- Ends the travel of a plasma table's gantry or torch carriage. It holds a rubber buffer and the pin that trips the limit switch.
- It stands out from the back face of a steel tube 100 mm high with 6 mm corner radii. Datum: that face, at the tube's mid-height.
- Buffer: Ø15, M4 stud 6 long, 32 out and 56 below.
- Switch pin: M6 tail, 17 out and 64.5 below, adjustable 1.5 mm in and out to set how far the lever is pressed.
- A rack lies on the same face from 38 above mid-height upward.
- Room: 55 out, 9 along the tube.
- At two of the six places a sheet cover slides past underneath. It reaches 5.5 out, and its top is 65 below mid-height.
- Load: 400 N along the tube, on the buffer.
- 600 a year.

The tab has to hold a buffer and a pin below the tube's edge, yet stay clear of the rack above.

It is one piece of 6 mm S235, laser-cut, with a tapped M4 hole for the buffer, and is welded to the tube. Its edge meets 56 mm of the tube's flat and ends 26 mm under the rack.

With 400 N on the buffer, the root bends at 400 × 32 / (56 × 6² / 6) = 38 MPa. The buffer sits below the weld, which adds some twist, but S235 yields at 235 MPa.

The 42 mm width leaves 2.5 mm beyond the buffer. The pin stands in a 10 × 6.6 slot, so its M6 tail can shift 4 mm before it is clamped.

The lower inside corner is cut back 6.5 mm. The cover therefore passes with 1 mm to spare; a square corner would block it.

The part in build123d (millimetres):

```python
"""Stop tab. x runs out from the tube's back face, y up from the tab's lower edge, 78 below the tube's mid-height, and z along the tube.
STRIKER_Y and BUMPER_Y count from the tube's front face, STRIKER_Z and BUMPER_Z from its mid-height."""

from build123d import *

PLATE = 6
CLEAR = {3: 3.4, 4: 4.5, 5: 5.5, 6: 6.6, 8: 9, 10: 11}  # ISO 273 medium clearance holes
TUBE_W = 50
TAB_W, TAB_H, TAB_Z = 42, 90, -78  # stop tab
TAB_RELIEF, TAB_RELIEF_H = 6.5, 18  # lets a motor cover slide off under the beam
STRIKER_Y = 67
STRIKER_Z = -64.5
STRIKER_SLOT = 10
BUMPER_Y = 82
BUMPER_Z = -56


def outline(corners):
    """A flat shape through corners (x, y) or (x, y, radius)."""
    with BuildSketch() as shape:
        Polygon(*[c[:2] for c in corners], align=None)
        for x, y, radius in [c for c in corners if len(c) == 3]:
            fillet(shape.vertices().sort_by_distance((x, y, 0))[0], radius)
    return shape.sketch


with BuildPart() as tab:
    with BuildSketch():
        add(outline([(TAB_RELIEF, 0, 3), (TAB_W, 0, 3), (TAB_W, TAB_H / 2, 3), (TAB_W / 3, TAB_H, 3), (0, TAB_H),
                     (0, TAB_RELIEF_H + TAB_RELIEF), (TAB_RELIEF, TAB_RELIEF_H, 3)]))
        with Locations((STRIKER_Y - TUBE_W, STRIKER_Z - TAB_Z)):  # sets how far the lever is pressed
            SlotOverall(STRIKER_SLOT, CLEAR[6], mode=Mode.SUBTRACT)
    extrude(amount=PLATE)
    with Locations((BUMPER_Y - TUBE_W, BUMPER_Z - TAB_Z)):
        Hole(4 / 2)

result = tab.part
```
